A robot's tool flange turns in two taper roller bearings. Something must hold their inner rings apart, so that one end screw can clamp the whole stack hard without crushing the bearings' setting.

- The journal is 40 mm in diameter.
- The facing ends of the inner rings are 33 mm apart and bear between 40 and 54 mm diameter.
- 1 mm of that gap is a shim, picked at assembly to set the preload.
- The fixed sleeve around has a 60 mm bore.
- The M10 end screw clamps with up to 50 kN.
- It runs in gear oil, at 60 rpm.
- One per robot, 300 robots a year.

This is a short column under 50 kN, and only its two end faces have to be accurate. So it is sawn from C45 tube, bored to clear the journal and ground on both ends to 32 mm; the shim fills the last millimetre.

Tube of 48.3 mm outside diameter is a stock size. Its diameter and its wall can each be off by half a millimetre, so with a 4 mm wall the bore could come out at 38.8 mm and not pass over the 40 mm journal. So tube with a 5 mm wall is taken and bored to 40.3 mm, which leaves a wall of 4 mm. The outside stays within the 54 mm of the ring faces and well clear of the 60 mm sleeve.

The section is π/4 × (48.3² − 40.3²) = 557 mm², so the screw's clamping force gives 90 MPa. The spacer shortens by 50,000 × 32 / (557 × 210,000) = 0.014 mm. That is small and repeatable, and the picked shim takes it into account.

CAD program (FreeCAD, mm):

```python
"""Flange spacer. z runs along the flange's axis from the wrist's centre, so the spacer stands from 59 to 91; the shim lies on its upper end."""

import FreeCAD as App
import Part
from FreeCAD import Vector

SHIM_T = 1
AXIS_6_BEARINGS = (59, 92)  # backs of the cups

d, wall, start, end = 48.3, 4, AXIS_6_BEARINGS[0], AXIS_6_BEARINGS[1] - SHIM_T
base = Vector(0, 0, start)
tube = Part.makeCylinder(d / 2, end - start, base).cut(Part.makeCylinder(d / 2 - wall, end - start, base))

result = tube
Part.show(result)
```
